Two uprights carry the bar from which an animal's neck loop hangs over a grooming table. The groomer slides them up and down by hand. Please design the upright; 2,000 a year.

At the table it slides in a square sleeve, 21 x 21 mm inside and 75 mm deep, whose top is level with the table's surface. A knob's stud clamps it there on one corner. At the top it enters a connector by 60 mm; guide ribs in that socket stand 20.3 mm apart, and a second knob's stud clamps it there on one face. The socket's floor is 15 mm below the bar's centre.

The bar's centre must travel from 75 to 890 mm above the surface, with the sleeve always filled. An electric lift sets the surface 290 to 920 mm above the floor; the whole travel is needed only at 920 mm. The worst load is 83 N sideways at the bar in its highest position. Keep a margin of 1.5 on yield. It gets wet, is disinfected and rubs in the sleeve, and it's in plain sight.

Sleeve and socket call for a 20 mm square tube. Paint would scrape off in the sleeve and under the clamp, so I choose stainless steel 304 with a polished surface.

Bending is greatest where the post leaves the sleeve: 83 N x 890 mm = 74 N·m. With a 2 mm wall the section modulus is about 725 mm³ and the stress 102 MPa. Against a yield of about 210 MPa, the margin is 2.1.

The length follows from the travel: 815 mm of adjustment, 75 mm to fill the sleeve and 60 mm in the connector make 950 mm. At the bar's lowest setting the lower end, with 3 mm of plug, hangs 893 mm below the surface, which is 27 mm clear of the floor with the table at 920 mm. On a lower table the bar must stand higher: at 968 mm less the table's height the posts touch the floor, and a foot under them needs 120 mm more. That makes at least 1,088 mm less the table's height, so 798 mm above the surface at 290 mm, which is within the travel. The groomer must raise it that far before lowering the table, or the posts can come down on a foot or on the floor; a label at the sleeve must say so.

There are no holes or notches. Clamping works at any height, nothing weakens the tube at the sleeve, and making it takes a saw cut, deburring and polishing. The open lower end takes a standard plug.

The part in OpenSCAD (millimetres):

```openscad
// Post. It lies along x, with its lower end at x = 0.

$fn = 96;

POST = [20, 20, 2];
CORNER = 1.5; // outer corner radius of a tube, in walls
POST_L = 950;

w = POST[0];
h = POST[1];
wall = POST[2];

eps = 0.01;

module rounded_rect(size, r) {
    offset(r = r)
        square([size[0] - 2 * r, size[1] - 2 * r], center = true);
}

module outer() {
    linear_extrude(POST_L)
        rounded_rect([w, h], CORNER * wall);
}

module inner() {
    translate([0, 0, -eps])
        linear_extrude(POST_L + 2 * eps)
            rounded_rect([w - 2 * wall, h - 2 * wall], (CORNER - 1) * wall);
}

// the profile's x runs along y, its y along z
rotate([90, 0, 90])
    difference() {
        outer();
        inner();
    }
```
